A confetti flap is thrown open by a kicker from below. Your part hangs under the flap and takes the push. Datum: the flap's hinge line; distances behind and below it, in mm.

- The flap is 4 thick and rests 17° open, rising to the rear. A slot in it, 5.2 wide, runs from 27.9 to 38.1 along the flap.
- The kicker's 4 mm peg moves on a 115 radius about a point 50 behind and 160 below. It first touches with its centre 22.2 behind and 48.4 below, pushing rearward with 3 N, and swings on by up to 55°. It must never slip off the end.
- The flap opens a further 58°. There a 1 mm check string, tied near the far end of your part, stops it.
- The box's rear wall has its top inner edge 91 behind and 136 below. Swing clear of it.

One a year; it works with a snap.

The peg slides outward as it pushes. After 55° its centre is 145 mm from the hinge, so the blade must be longer than that. The rear wall's edge is √(91² + 136²) = 163.6 mm away and sets the upper limit. I end the blade 155 mm below the hinge. Its outer corner then swings at 158.7 mm and clears the wall by 5 mm.

At rest the front edge hangs plumb, 24.2 mm behind the hinge, so that it just touches the peg.

The blade is 5 mm plywood, about 18 mm wide at the flap, where it bends most, and 10 mm at the tip to keep it light. A tenon, 10 mm wide and 4 mm high, is glued into the flap's slot.

The check string's 2 mm eye is 5 mm from the tip, where the long lever keeps its pull low. The outline is laser-cut and the eye drilled. The snap load is still to be tested.

CAD program (build123d, mm):

```python
"""Flap horn. The blade that the kicker's peg strikes; a check string in its eye stops the flap short.

Drawn in the flap's frame, 17 degrees off level: from the hinge line, x runs rearward along the flap's underside and y squarely up through the flap.
"""

from math import cos, radians, sin
from build123d import *

PLY = 5
MDF = 4
BASE_T = 10
BRACKET_HOLE_AT = 17
STRING_HOLE_D = 2
BOX_FRONT = 142
FLAP_ANGLE = 17
LEVER_Y = 192
LEVER_Z = BASE_T + BRACKET_HOLE_AT
PEG_D = 4
KICKER_R = 115
KICKER_LEAN = 14
HORN_L = 155
HORN_W = 10
HORN_HEEL = 44
HORN_TENON = (28, 38)


def turned(point, angle):
    """A point of a plane, turned about the origin."""
    a = radians(angle)
    return point[0] * cos(a) - point[1] * sin(a), point[0] * sin(a) + point[1] * cos(a)


KICKER_TIP = turned((0, KICKER_R), KICKER_LEAN)
KICKER_PEG = (LEVER_Y + KICKER_TIP[0], LEVER_Z + KICKER_TIP[1])
HORN_FACE = KICKER_PEG[0] + PEG_D / 2 - BOX_FRONT  # behind the hinge; the horn hangs plumb
HORN_EYE = turned((HORN_FACE + HORN_W / 2, HORN_W / 2 - HORN_L), -FLAP_ANGLE)

top = HORN_FACE / cos(radians(FLAP_ANGLE))
tip = [turned((x, -HORN_L), -FLAP_ANGLE) for x in (HORN_FACE, HORN_FACE + HORN_W)]
with BuildPart() as horn:
    with BuildSketch():
        Polygon((top, 0), *tip, (HORN_HEEL, 0), align=None)
        with Locations((HORN_TENON[0], 0)):
            Rectangle(HORN_TENON[1] - HORN_TENON[0], MDF, align=Align.MIN)
    extrude(amount=PLY)
    with Locations(HORN_EYE):
        Hole(STRING_HOLE_D / 2)

result = horn.part
```
